The bending leaf of a sheet brake pushes painted aluminium round the fold. This part is what the paint touches.

- The leaf is 2,592 mm long and has a flat seat 14 mm wide.
- The fixed jaw's hinge knuckles sweep close over the back of the seat. A pad 2.5 mm thick clears them only within 8.6 mm of the front edge.
- A groove opens in the seat, its centre 5 mm from the front edge. The neck is 1.8 mm wide; behind it is a round channel, 3.4 mm across, centred 3.2 mm below the seat.
- One end of the groove is closed by a plate. A screw fills the last 9.5 mm at the other end.
- The sheet presses with about 1.2 N per mm of length, mostly at the front edge, and must stay at least 1.5 mm off the metal.
- It must be replaceable on site.
- Grit, rain and sun; 1,500 a year.

Paint calls for a soft face and grit for a tough one, so the strip is TPU, extruded in one section and cut to length.

The pad is 8.1 mm wide and 2.5 mm thick. Its front edge is flush with the seat's, where the sheet presses hardest, and its outer corners are rounded to 1 mm so that they leave no line.

A 3 mm bead on a 1.4 mm neck holds it in the groove. Both have 0.4 mm of play, so 2.6 m of strip can be slid in from the end by hand, with no glue to scrape off later. The length is 2,582 mm, which leaves 0.5 mm between the closing plate and the screw.

The part in CadQuery (millimetres):

```python
"""Contact strip.

The origin is on the bending edge, about which the sheet folds, at the middle of the strip's length.
Before the last turn the seat lies at z = -13.1, with its front edge at x = 15.5.
"""

import cadquery as cq

LENGTH = 2590
LEAF_LENGTH = LENGTH + 2
LEAF_FLOOR, STRIP_T, STRIP_BEAD, STRIP_AT = 13.1, 2.5, 3.4, 10.5  # the strip's seat from the bending edge
STRIP_NECK, STRIP_PLAY, STRIP_SHORT = 1.8, 0.4, 10  # it slides in, and lies between the plate that closes the groove and the screw in its far end

length = LEAF_LENGTH - STRIP_SHORT

# drawn with the seat level, x along it and z out of it
seat = cq.Workplane("XZ", origin=(0, 0, -LEAF_FLOOR))

strip = (
    seat.moveTo((7.4 + 15.5) / 2, STRIP_T / 2)
    .rect(15.5 - 7.4, STRIP_T)
    .extrude(length / 2, both=True)
    .edges("|Y and >Z")
    .fillet(1)
)
neck = (
    seat.moveTo(STRIP_AT, -1)
    .rect(STRIP_NECK - STRIP_PLAY, 3)
    .extrude(length / 2, both=True)
)
bead = (
    seat.moveTo(STRIP_AT, -3.2)
    .circle((STRIP_BEAD - STRIP_PLAY) / 2)
    .extrude(length / 2, both=True)
)

# the leaf's seat slopes at 35 degrees
result = strip.union(neck).union(bead).rotate((0, 0, 0), (0, 1, 0), -35)
```
